Two heater leads leave each furnace, and 50 furnaces are built a year, so 100 insulators are needed to bring them out. Each lead is a 4 mm round rod at up to 240 V that runs straight outward from the heating coil. By distance from the furnace's axis, it passes a fibre cylinder from 137 to 160 mm (10 mm hole), a fibre wall from 161.5 to 204 mm (10.4 mm hole), an earthed steel shell at 205 mm (14 mm hole), and an earthed steel post whose outer face, at 212 mm, carries the terminal (10.4 mm hole). The hot coil may grow outward as far as 137 mm. The inner end sees about 1150 °C, the outer end about 150 °C.

The insulator has to keep a live rod off two earthed sheets, and one end of it glows. Dense alumina still insulates at that heat and doesn't soften.

A plain tube is enough. Its 10 mm outside fits the fibre cylinder's hole, where refractory cement holds it, and passes the looser holes beyond. The 4.4 mm bore lets the rod slide and grow, and leaves 2.8 mm of ceramic between rod and steel.

It is 74 mm long, from 138 to 212 mm. The inner end stays 1 mm behind the cylinder's bore, so the growing coil can't push on it. The outer end is flush with the post, so the terminal sits flat and no bare rod faces the earthed metal.

Constant section suits extrusion: the tube is pressed out, cut to length and fired, with no grinding.

CAD program (CadQuery, mm):

```python
"""Tail bush. Z points outward along the lead, and z = 0 is the outer end, 212 mm from the furnace's axis."""

import cadquery as cq

COIL_R = 130
TAIL_D = 4
BUSH_D = 10
TERMINAL_R = 212

result = (
    cq.Workplane("XY")
    .circle(BUSH_D / 2)
    .circle((TAIL_D + 0.4) / 2)
    .extrude(COIL_R + 8 - TERMINAL_R)
)
```
